A steering servo with a propeller motor on top stands above a box lid, held between two side plates. Design the plate; the one boat a year takes two. Heights count from the lid, lengths from the middle of the servo's case.

- The plates lean inwards by 7°. Their inner faces are 26.6 mm apart at the lid and 12.9 mm at the servo's ears, 56 mm up. The ears span 32.3 mm.
- Two ABS cross-bearers sit under the ears. Each has a tenon 3 mm wide, centred 13.9 mm fore or aft, from 52 to 54 mm up.
- An ABS foot block, 12 mm high, stands on the lid. Its tenon, 3 mm wide and 2 mm high, is 12.3 mm aft.
- The steering axis is 5.3 mm aft. Propeller blades sweep to within 23 mm of it, behind the pylon, and swing 45° each way.
- Loads: 2.1 N of thrust 88 mm up, in any of these directions; 0.15 N m about the steering axis with the steering stalled.

A flat plate with slots lets one laser-cut shape serve both sides, turned over. ABS sheet takes solvent cement from the ABS bearers and foot.

Side thrust bends the plate the weak way. At 45° it is 1.5 N, or 0.75 N a plate. Over the free 40 mm between foot and bearers that bends each end with 15 N mm. The weakest section, through the two upper slots, keeps 29.3 mm of width. At 1.5 mm thick it sees about 1.4 MPa. The stalled steering loads the plates mainly edgewise, where they are stiff.

The head is 35 mm long, to cover the servo's ears, and the foot 46 mm. All the extra length goes forwards. The aft edge stays upright, 12.2 mm behind the steering axis, and so clear of the blades at full lock.

The slots have 0.1 mm of play, and the upper ones are lengthened to 2.4 mm because level tenons cross a leaning plate.

The part in CadQuery (millimetres):

```python
"""Pylon plate. Flat, with the middle of its head at the origin and its foot toward +y."""

from math import cos, radians, tan
import cadquery as cq

FLOAT_D = 60
ROD_D = 8
ROD_Z = FLOAT_D / 2
TUB_Z, TUB_H = ROD_Z + ROD_D / 2, 46
GASKET_T = 4.5
GASKET_SQUEEZE = 0.9
LID_T = 1.4
LID_Z = TUB_Z + TUB_H - GASKET_SQUEEZE + GASKET_T + LID_T
STEER_X = -48.5
SERVO_Z = 141  # underside of the servo's ears
PLATE_T, PLATE_LEAN = 1.5, 7
PLATE_HEAD, PLATE_FOOT = 35, 46  # its length at head and foot
PLATE_HEAD_Z = 143
PLATE_H = (PLATE_HEAD_Z - LID_Z) / cos(radians(PLATE_LEAN))  # along its slope
NOTCH_L, NOTCH_H = 23, 2
BEAD_X = (-55.5, -20)
BEARER_H = 4
TENON = 3
TENON_H = 2
TENON_PLAY = 0.1
SERVO_MID = 5.3  # output axis to the middle of the case
EAR_PITCH = 27.8
PYLON_X = STEER_X + SERVO_MID

lean = radians(PLATE_LEAN)
foot = (PLATE_HEAD_Z - SERVO_Z + BEARER_H) / cos(lean) + PLATE_T * tan(lean)  # where a level tenon ends
slot_h = TENON_H / cos(lean) + PLATE_T * tan(lean) + 2 * TENON_PLAY

plate = (
    cq.Workplane("XY")
    .polyline([(-PLATE_HEAD / 2, 0), (PLATE_HEAD / 2, 0), (PLATE_FOOT - PLATE_HEAD / 2, PLATE_H), (-PLATE_HEAD / 2, PLATE_H)])
    .close()
    .extrude(PLATE_T)
    .pushPoints([(0, 0)])
    .rect(NOTCH_L, 2 * NOTCH_H)
    .cutBlind(PLATE_T)
    .pushPoints([(side * EAR_PITCH / 2, foot + TENON_PLAY - slot_h / 2) for side in (-1, 1)])
    .rect(TENON + 2 * TENON_PLAY, slot_h)
    .cutBlind(PLATE_T)
    .pushPoints([(BEAD_X[0] - PYLON_X, PLATE_H)])  # for the foot's tenon, under a glue bead
    .rect(TENON + 2 * TENON_PLAY, 2 * (TENON_H / cos(lean) + TENON_PLAY))
    .cutBlind(PLATE_T)
)

result = plate
```
